A gripper has to sit on a robot's ISO 9409-1-50-4-M6 tool face: four M6 threads on a 50 mm circle from 45°, 8.2 mm deep, a 31.5 mm recess 6 mm deep, and a 6 mm dowel hole at 25 mm radius and 270°. The gripper's face is 68 mm across and must stand 9 mm off the tool face, so that its central plug, 15 mm across, seats. That face has a 23.96 mm pilot 6 mm long, eleven clearance holes for M3 on a 57 mm circle, every 30° except at 270°, and a 3 mm dowel at 18 mm radius and 90°, 7.5 mm proud. The joint sees 13 N m of twist and 5 N m of tipping. One goes on each of 1,500 robots a year.

Two different bolt patterns have to share a 9 mm gap, so this is a plate screwed down first, with the gripper then screwed onto it. It is turned from 6061-T6 and drilled on the mill.

A 31.46 mm pilot, 3 mm long, centres it in the tool face. A pressed-in 6 mm dowel sets its angle; even alone, it would take the twist with 13 / 0.025 = 520 N. Low button heads lie in 11 mm counterbores, 3.6 mm deep, so the gripper's face sits flat over them.

The gripper's pilot enters a 24 mm seat 6.5 mm deep, which leaves 0.5 mm under it. The 16 mm bore below passes the plug. The guide dowel has a 3.1 mm hole with a chamfered mouth, so it finds its way in easily.

The M3 threads go right through. Between them and the counterbores only 0.8 mm of wall remains.

The part in build123d (millimetres):

```python
"""Gripper adapter."""

import math
from build123d import *

CLEARANCE_HOLE = {2: 2.4, 2.5: 2.9, 3: 3.4, 4: 4.5, 6: 6.6}
SLIP = 0.04  # on the diameter, between pilot and recess
DOWEL_SEAT_UNDER = 0.02
LEAD_IN, EDGE_BREAK = 0.5, 0.3
TOOL_CIRCLE = 50
TOOL_RECESS = 31.5
TOOL_DOWEL = 6
ADAPTER_D, ADAPTER_STEP_D, ADAPTER_STEP, ADAPTER_THICK, ADAPTER_PILOT = 68, 62, 4, 9, 3
ADAPTER_SEAT, ADAPTER_SINK, ADAPTER_BORE = 5.4, 11, 16
COUPLER_PILOT_D, COUPLER_PILOT = 24, 6
GUIDE_DOWEL = (3, 12)
GUIDE_DOWEL_AT = (0, 18)
COUPLER_CIRCLE, COUPLER_SCREWS = 57, 11
PIN_PLAY = 0.05


def polar(r, degrees):
    return r * math.cos(math.radians(degrees)), r * math.sin(math.radians(degrees))


def ring_of(circle, count, start=None):
    """Places on a bolt circle; the first lies half a step round unless an angle is given."""
    first = 180 / count if start is None else start
    return [polar(circle / 2, first + k * 360 / count) for k in range(count)]


def corner_arc(before, at, after, r):
    """Start, middle and end of the arc that rounds a corner."""
    a, b = (before - at).normalized(), (after - at).normalized()
    half = math.acos(max(-1, min(1, a.dot(b)))) / 2
    return at + a * (r / math.tan(half)), at + (a + b).normalized() * (r / math.sin(half) - r), at + b * (r / math.tan(half))


def outline(points):
    """A face through corners (x, y) or (x, y, radius)."""
    at = [Vector(p[0], p[1]) for p in points]
    corners = [corner_arc(at[k - 1], at[k], at[(k + 1) % len(at)], p[2]) if len(p) > 2 else (at[k],) for k, p in enumerate(points)]
    edges = []
    for here, ahead in zip(corners, corners[1:] + corners[:1]):
        if len(here) == 3:
            edges.append(Edge.make_three_point_arc(*here))
        if (ahead[0] - here[-1]).length > 1e-6:
            edges.append(Edge.make_line(here[-1], ahead[0]))
    return Face(Wire(edges))


def round_body(points):
    """The solid that a profile of (radius, z) sweeps about z."""
    return Solid.revolve(Plane.XZ * outline(points), 360, Axis.Z)


def turn(points, mode=Mode.ADD):
    """Revolves a profile of (radius, z) in the part that is being built."""
    revolve(Plane.XZ * outline(points), Axis.Z, mode=mode)


def lead_in(d):
    """The chamfer of a hole whose mouth is z = 0."""
    return round_body([(0, 0), (d / 2 + EDGE_BREAK, 0), (0, -d / 2 - EDGE_BREAK)])


def rod(d, z0, z1):
    return Solid.make_cylinder(d / 2, z1 - z0, Plane.XY.offset(z0))


def cut(tool, *places):
    """Takes a tool's shape out of the part that is being built, at each place."""
    with Locations(*(places or [(0, 0)])):
        add(tool, mode=Mode.SUBTRACT)


def closed(profile):
    outside, inside = profile
    return [*outside, *reversed(inside)]


TOOL_DOWEL_AT = (0, -TOOL_CIRCLE / 2)


def adapter_profile():
    pilot_r, step_r, r, seat_r = TOOL_RECESS / 2 - SLIP / 2, ADAPTER_STEP_D / 2, ADAPTER_D / 2, COUPLER_PILOT_D / 2
    floor = ADAPTER_THICK - COUPLER_PILOT - 0.5
    return ([(pilot_r - LEAD_IN, -ADAPTER_PILOT), (pilot_r, LEAD_IN - ADAPTER_PILOT), (pilot_r, 0), (step_r - LEAD_IN, 0), (step_r, LEAD_IN), (step_r, ADAPTER_STEP),
             (r - 1, ADAPTER_STEP), (r, ADAPTER_STEP + 1), (r, ADAPTER_THICK - 0.8), (r - 0.8, ADAPTER_THICK)],
            [(ADAPTER_BORE / 2, -ADAPTER_PILOT), (ADAPTER_BORE / 2, floor), (seat_r, floor), (seat_r, ADAPTER_THICK - LEAD_IN), (seat_r + LEAD_IN, ADAPTER_THICK)])


def coupler_screw_places():
    """Every 30 degrees except at 270, where the gripper's face has no screw hole."""
    return ring_of(COUPLER_CIRCLE, COUPLER_SCREWS + 1, -90)[1:]


with BuildPart() as adapter:
    turn(closed(adapter_profile()))
    cut(rod(CLEARANCE_HOLE[6], 0, ADAPTER_SEAT), *ring_of(TOOL_CIRCLE, 4))
    cut(rod(ADAPTER_SINK, ADAPTER_SEAT, ADAPTER_THICK), *ring_of(TOOL_CIRCLE, 4))
    cut(rod(TOOL_DOWEL - DOWEL_SEAT_UNDER, 0, ADAPTER_THICK), TOOL_DOWEL_AT)
    cut(rod(3, 0, ADAPTER_THICK), *coupler_screw_places())
    cut(rod(GUIDE_DOWEL[0] + 2 * PIN_PLAY, 0, ADAPTER_THICK), GUIDE_DOWEL_AT)
    cut(lead_in(GUIDE_DOWEL[0] + 2 * PIN_PLAY), (*GUIDE_DOWEL_AT, ADAPTER_THICK))

result = adapter.part
```
